At the output of a robot joint, a loose PTFE cover ring hides the gap through which the connecting screws are tightened. We need a part that keeps it pressed against the turning flange and closes what remains of the gap.

Measure from the housing's shoulder. A Ø114 neck runs out 3.75 mm from it, followed by the open gap. The near face of the cover ring lies at 6.05 mm; the ring is 114.2 mm inside and 117.8 outside. The housing beside the shoulder is Ø118, and nothing may stand beyond Ø120.

The flange turns at up to 180°/s either way. Press with 15 to 45 N, and keep the drag under 0.25 N m. Dust and coolant splash reach the part. A technician must get it off and on again by hand, without taking the joint apart. Quantity: 12,000 a year.

Since it has to come off over a finished joint, the part is a stretchy ring: NBR, which stands coolant, compression moulded. Its free bore is 113 mm, so it grips the 114 mm neck. The outside is 118 mm, level with the housing before stretching.

A plain ring that filled the 6.05 mm would press with its whole body, and a small error in width would change the force greatly. The body is therefore only 5.25 mm wide and stands 0.8 mm clear of the cover ring. A slanting lip about 0.8 mm thick bridges that space and, when free, reaches 0.5 mm past the ring's face. Only this lip bends and presses.

I estimate about 30 N, still to be tested. With a friction of 0.1 on PTFE, the drag is 30 × 0.1 × 0.058 = 0.17 N m.

CAD program (FreeCAD, mm):

```python
"""Large flat ring, drawn in its place in the joint: the housing's shoulder lies at z = -57.8, and the lip points toward -Z."""

import FreeCAD as App
import Part
from FreeCAD import Vector

STRETCH = 1
LIP_ROOT, LIP_TIP, LIP_ROOM, LIP_PRESS = 0.8, 0.6, 0.8, 0.5  # the flat ring's lip; its body stands clear of the cover ring

d, out, shoulder_z = 118, 69.35, -57.8
rim_t, cover_w = 2, 3.5
neck_d = 114

r = d / 2
back_z = -out + rim_t
cover_z = back_z + cover_w


def turned(*points):
    corners = [Vector(x, 0, z) for x, z in points]
    section = Part.Face(Part.makePolygon(corners + corners[:1]))
    return section.revolve(Vector(0, 0, 0), Vector(0, 0, 1), 360)


bore, face, tip = (neck_d - STRETCH) / 2, cover_z + LIP_ROOM, cover_z - LIP_PRESS

result = turned((bore, shoulder_z), (r, shoulder_z), (r, face), (bore + LIP_ROOT, face), (r, tip + LIP_TIP), (r - LIP_TIP, tip), (bore, face - LIP_TIP))
Part.show(result)
```
